The battery of a small tracked robot rests on a removable panel in the robot's floor, and that panel is what we need. The opening is 102 mm wide and 102.2 mm long. Take its centre as the datum, with z = 0 at the ledges that the panel's top meets along both sides, from 40 mm outward. M3 threads open downward in these ledges at x ±45, and at y −28.5 and 24.5. The pack is 79 x 101 mm, weighs 830 g and lies directly on the panel. When the robot is set down hard, reckon with five times that weight, 41 N. Above the pack, a 3 mm foam pad is squeezed by 0.8 mm and presses it onto the panel. Beside the opening's rear half, runners slope down to z −10 and should touch an obstacle first; the ground is at z −20. The pack is changed with a screwdriver on duel days, indoors. We build ten robots a year.

A flat plate does this job, provided it stays stiff between its two rows of screws, 90 mm apart. In PA12 at 3 mm, 41 N spread over the plate gives 41 x 90 / 8 = 461 N mm. On a section of 152 mm³ that is 3 MPa, with about 1 mm of sag during the knock, by which the foam pad has gone slack, and 0.2 mm at rest from the weight alone. The pad's push can bring the sag at rest to about 0.8 mm, but no further, since the pad is then slack. No ribs are needed, so the top stays flat for the cells.

Ten a year suits powder printing, which needs no tool. The outline is 0.4 mm smaller than the opening on every side, since printed edges scatter, and its corners have a 2 mm radius.

The four holes are 3.6 mm for M3 screws, so that they take up the spread between two printed parts. The lower edge has a 0.8 mm chamfer so that it doesn't catch. Plate and pan heads reach 5.4 mm down. The runners shield the rear screws, but the two front heads are exposed and may scrape on a step.

The part in CadQuery (millimetres):

```python
"""Hatch. Carries the battery; z = 0 is its top.

y is counted from the robot's origin: the opening's centre, the brief's datum, lies at y = -11.5.
"""

import cadquery as cq

LEFT, RIGHT = 1, -1
SIDES = (LEFT, RIGHT)
PACK_L = 101
PACK_FRONT = -62
PACK_PLAY = 0.6
HATCH_X = 51
HATCH_T = 3
HATCH_PLAY = 0.4
HATCH_YS = (PACK_FRONT - PACK_PLAY, PACK_FRONT + PACK_L + PACK_PLAY)
HATCH_SCREWS = [(side * 45, y) for side in SIDES for y in (-40, 13)]
CLEAR_M3 = 3.4


front, rear = HATCH_YS
hatch = (
    cq.Workplane("XY", origin=(0, (front + rear) / 2, 0))
    .rect(2 * (HATCH_X - HATCH_PLAY), rear - front - 2 * HATCH_PLAY)
    .extrude(-HATCH_T)
    .edges("|Z")
    .fillet(2)
    .faces("<Z")
    .edges()
    .chamfer(0.8)
)
screws = (
    cq.Workplane("XY")
    .pushPoints(HATCH_SCREWS)
    .circle((CLEAR_M3 + 0.2) / 2)
    .extrude(-HATCH_T)
)

result = hatch.cut(screws)
```
